Removable front of a hand-launched model aeroplane that lands on its belly. It takes the knocks and houses the video gear. Measures in mm: x from the middle, y aft from the tip, z up from the belly.
- Meets the pod at y 85, where the pod is 124 wide and 108 high; pulls off forwards by hand.
- Pod face: two sockets, 12.2 across and 10 deep, at x ±50, z 72; two magnets 6 x 3 at x ±38, z 72, whose partners sit in this part.
- A battery tray, 52 wide, underside at z 32.5, reaches in to y 32.5. The pack on it is 48 wide and reaches z 81. Neither may load the nose.
- Camera: 19 square, from y 14 to 30, axis at z 48; its side screws reach x ±13.2. They hold a front plate, 36 x 35, that rests on this part at y 9; its two ears, 9 high, run back beside the camera to y 25.
- Transmitter 26 x 26 x 7, warm, with a 3.8 aerial upright at y 78.
- A vent, 35 x 32, on top at y 51.
- The pod's belly channel runs on into this part, and so does a shallow aerial bay on each flank, y 54 to 112, z 48 to 67.
- 6,000 a year.

The nose meets the ground first, so I mould it in foam, which gives and springs back. The mould opens along y, so the main hollows run that way.

Two tapered pegs, 12 across and 9 long, locate it in the pod's sockets, and the magnets hold it. A knock that throws it straight forwards can take it off instead of tearing it. One from below or the side can't: the tray reaches 52.5 into the nose, with only 0.6 free under its tip and 1.6 on each side, so the foam is pressed on the tray and may still tear.

The camera needs no bracket in the foam. Its pocket is 18.6 wide at the mouth and narrows slightly, so it squeezes the 19 mm body by about 0.3 on each side. A wider, lower groove clears the plate's ears and the side screws.

The recess for the tray is 57 wide at its mouth and ends 0.3 ahead of the tray, so the battery's load stays off the nose. Above it, a room 63 wide rises to z 98 at the back and takes the pack's top and the transmitter.

An inlet of 9 x 21 on each side of the camera feeds that room, and a 22 mm passage under the vent lets air out. The aerial stands in a 4.5 hole.

CAD program (FreeCAD, mm):

```python
"""Nose."""

import math

import FreeCAD as App
import Part
from FreeCAD import Vector

DRAFT = 1
FOAM_DRAFT = 2
GAP = 0.2  # glue line, and play between mouldings
SQUEEZE = 0.3  # on each side of what is pushed into foam
POD = [
    (0, 39, 75, 56, 38, 32, 37, 27, 0.42),
    (8, 49, 86, 58, 45, 22, 40, 13, 0.58),
    (45, 57, 100, 64, 52, 17, 43, 6, 0.24),
    (85, 62, 112, 72, 54, 14, 44, 4, 0),
    (130, 65, 124, 76, 56, 12, 46, 3, 0),
    (180, 67, 133, 80, 57, 11, 47, 2, 0),
    (230, 68, 139, 83, 58, 10, 47, 1, 0),
    (280, 68, 141, 83, 57, 11, 46, 2, 0),
    (330, 67, 140, 82, 55, 14, 44, 5, 0),
    (380, 63, 136, 81, 50, 18, 40, 10, 0),
    (430, 57, 129, 78, 43, 23, 33, 15, 0),
    (480, 48, 120, 76, 34, 31, 25, 24, 0),
    (525, 36, 108, 76, 24, 44, 16, 38, 0),
    (562, 20, 93, 76, 14, 62, 9, 58, 0),
]
SHOULDER = 3.4  # fullness of the pod's back: 2 would be an ellipse
NOSE_END = 85
SEAM_AT_NOSE = 72
CHIN = [(-10, 70), (16, 70), (19, 52, 30), (25, 33, 25), (42, 20, 40), (85, 9, 200), (190, 5, 400), (275, 5, 300), (360, 10, 300), (440, 15), (440, -10), (-10, -10)]
BAY = [(39, -12), (33, 66, 10)]  # half the camera bay, which runs on as the channel between the belly's runners
SIDE_RECESS, SIDE_HOLE = [(54, 48), (112, 48), (112, 67), (54, 67)], (58, 52)
CAMERA_Z, CAMERA_FACE, CAMERA_W = 48, 9, 19  # 19 mm micro camera
AERIAL_Y = 78
NOSE_PEG_X = 50
MAGNET_X = 38
TRAY_Z = 32.5
TRAY_Y = (32.5, 291)
TONGUE_HALF = 26


def tan(degrees):
    return math.tan(math.radians(degrees))


def spot(axis, u, v, w):
    """The point w along the axis; u and v are the other two coordinates in their order."""
    return Vector(*{"x": (w, u, v), "y": (u, w, v), "z": (u, v, w)}[axis])


def rect(u0, u1, v0, v1):
    return [(u0, v0), (u1, v0), (u1, v1), (u0, v1)]


def both(half, middle=0):
    """A symmetric outline from its one side."""
    return [(middle + p[0], *p[1:]) for p in half] + [(middle - p[0], *p[1:]) for p in reversed(half) if p[0]]


def contour(axis, corners, at, r=0, inset=0):
    """A closed outline across the axis. Corners are rounded by r, or by their own third value."""
    flat = [Vector(p[0], p[1], 0) for p in corners]
    sense = math.copysign(1, sum(a.cross(b).z for a, b in zip(flat, flat[1:] + flat[:1])))
    bends = []
    for k, p in enumerate(flat):
        a = (p - flat[k - 1]).normalize()
        b = (flat[(k + 1) % len(flat)] - p).normalize()
        turn = math.atan2(a.cross(b).z, a.dot(b))
        way = math.copysign(1, turn)
        left = Vector(-a.y - b.y, a.x + b.x, 0).normalize() * (1 / math.cos(turn / 2))
        corner = p + left * (sense * inset)
        radius = corners[k][2] if len(corners[k]) > 2 else r
        if radius:
            radius = max(radius - inset * sense * way, 0.2)
            centre = corner + left * (radius * way)
            middle = centre + (corner - centre).normalize() * radius
            reach = radius * math.tan(abs(turn) / 2)
            start, middle, end = [spot(axis, q.x, q.y, at) for q in (corner - a * reach, middle, corner + b * reach)]
            bends.append((start, [Part.Arc(start, middle, end).toShape()], end))
        else:
            point = spot(axis, corner.x, corner.y, at)
            bends.append((point, [], point))
    edges = []
    for (_, arc, end), (start, *_) in zip(bends, bends[1:] + bends[:1]):
        edges += [*arc, Part.LineSegment(end, start).toShape()]
    return Part.Wire(edges)


def prism(axis, corners, start, end, draft=DRAFT, r=0, grow=0):
    """An outline extruded from start to end, narrowing by the draft as it goes."""
    foot = contour(axis, corners, start, r, -grow)
    if not draft:
        return Part.Face(foot).extrude(spot(axis, 0, 0, end - start))
    return Part.makeLoft([foot, contour(axis, corners, end, r, abs(end - start) * tan(draft) - grow)], True, True)


def post(axis, centre, d, start, end, draft=0):
    """A round pin or hole of diameter d at start, narrowing by the draft."""
    base, direction, length = spot(axis, *centre, start), spot(axis, 0, 0, end - start), abs(end - start)
    if draft:
        return Part.makeCone(d / 2, d / 2 - length * tan(draft), length, base, direction)
    return Part.makeCylinder(d / 2, length, base, direction)


def cut(shape, *tools):
    """Takes each tool from the shape."""
    for tool in tools:
        shape = shape.cut(tool)
    return shape


def pair(shape):
    return [shape, shape.mirror(Vector(0, 0, 0), Vector(1, 0, 0))]


def full(angle, power):
    """A point of the unit superellipse."""
    c, s = math.cos(math.radians(angle)), math.sin(math.radians(angle))
    size = (abs(c) ** power + abs(s) ** power) ** (-1 / power)
    return c * size, s * size


def pod_section(y, half, crown, mid, chine_x, chine_z, runner, belly, rake):
    def at(x, z):
        return Vector(x, y + rake * (crown - z), z)

    side = [(half - (half - chine_x) * t ** 1.6, mid - (mid - chine_z) * t) for t in (1, 0.75, 0.5, 0.25)]
    back = [(half * c, mid + (crown - mid) * s) for c, s in (full(a, SHOULDER) for a in range(0, 90, 15))]
    points = [at(*p) for p in both(side + back + [(0, crown)])]
    under = [points[-1], at(-runner, belly), at(runner, belly), points[0]]
    spline = Part.BSplineCurve()
    spline.interpolate(Points=points, Parameters=[float(k) for k in range(len(points))])
    return Part.Wire([spline.toShape()] + [Part.LineSegment(a, b).toShape() for a, b in zip(under, under[1:])])


def pod_skin():
    """The pod from the nose's bevel to the boom collar."""
    return Part.makeLoft([pod_section(*row) for row in POD[1:]], True, False, False, 8)


def chin():
    """The camera bay and the channel that runs from it along the belly."""
    return prism("x", CHIN, -50, 50, 0).common(prism("y", both(BAY), -8, 438, 0.4))


def side_recesses():
    """A shallow bay for an aerial on each flank, across the nose's joint."""
    return pair(prism("x", SIDE_RECESS, 50, 70, -3).cut(prism("z", [(40, 40), (54, 40), (61.2, 120), (40, 120)], 30, 80, 0)))


def side_holes():
    return pair(post("x", SIDE_HOLE, 6, 62, 26, DRAFT))


FRONT_VENT = App.Placement(Vector(0, 51, 101), App.Rotation(Vector(1, 0, 0), 17.5))
VENT = both([(15.5, -16, 2), (17.5, 16, 2)])


def vent_seat(place):
    """The recess for a vent's rim, and the air passage under it."""
    rim = prism("z", VENT, 0, 8, -15, grow=GAP).transformed(place.toMatrix())
    return [rim, post("z", (0, place.Base.y), 22, place.Base.z + 8, place.Base.z - 22, FOAM_DRAFT)]


NOSE_ROOF = [(32, 83), (NOSE_END + 1, 98)]  # station and height of the room's roof


def nose_room():
    back = contour("y", rect(-31.5, 31.5, 34, NOSE_ROOF[1][1]), NOSE_ROOF[1][0], 6)
    front = contour("y", rect(-30.5, 30.5, 36, NOSE_ROOF[0][1]), NOSE_ROOF[0][0], 5)
    return Part.makeLoft([back, front], True, True)


def battery_recess():
    """Room for the tray's tongue."""
    return prism("y", rect(-TONGUE_HALF - 2.5, TONGUE_HALF + 2.5, TRAY_Z - 1.5, 60), NOSE_END + 1, TRAY_Y[0] - 0.3, FOAM_DRAFT / 2, 1.5)


def nose_openings():
    """The pocket that grips the camera, its grooves for ears and screws, and the air inlet on each side."""
    grip = CAMERA_W / 2 - SQUEEZE + 0.2
    inlets = pair(prism("y", rect(20.5, 29.8, 40, 61), 10, 34, 0.5, 3.5))
    return [prism("y", rect(-grip, grip, CAMERA_Z - grip, CAMERA_Z + grip), 0, 34, 0.5, 2), prism("y", rect(-14.5, 14.5, CAMERA_Z - 5, CAMERA_Z + 5), 0, 34, 0.5, 1), *inlets]


def aerial_holes():
    """One aerial hole, and a moulded mark for another on each side."""
    marks = [prism("z", rect(x - 1.8, x + 1.8, 77, 90), 108.5, 116, -FOAM_DRAFT, 1.5) for x in (19.5, -19.5)]
    return [post("z", (0, AERIAL_Y), 4.5, 116, 88, 0.5), *marks]


def make_nose():
    nose = pod_skin().common(Part.makeBox(198, NOSE_END + 10, 170, Vector(-99, -10, -20)))
    nose = nose.fuse(Part.makeLoft([pod_section(*row) for row in POD[:2]], True, True)).removeSplitter()
    nose = cut(nose, chin(), *side_recesses())
    nose = nose.fuse(prism("y", rect(-20, 20, 27, 69), 36, CAMERA_FACE, 3, 8)).removeSplitter()
    for side in (1, -1):
        nose = nose.fuse(post("y", (side * NOSE_PEG_X, SEAM_AT_NOSE), 12, NOSE_END - 1, NOSE_END + 9, 3))
    nose = nose.removeSplitter()
    nose = cut(nose, nose_room(), battery_recess(), *nose_openings(), *side_holes(), *vent_seat(FRONT_VENT), *aerial_holes())
    nose = cut(nose, *(post("y", (side * MAGNET_X, SEAM_AT_NOSE), 6.1, NOSE_END + 1, NOSE_END - 3) for side in (1, -1)))
    return nose.removeSplitter()


result = make_nose()
Part.show(result)
```
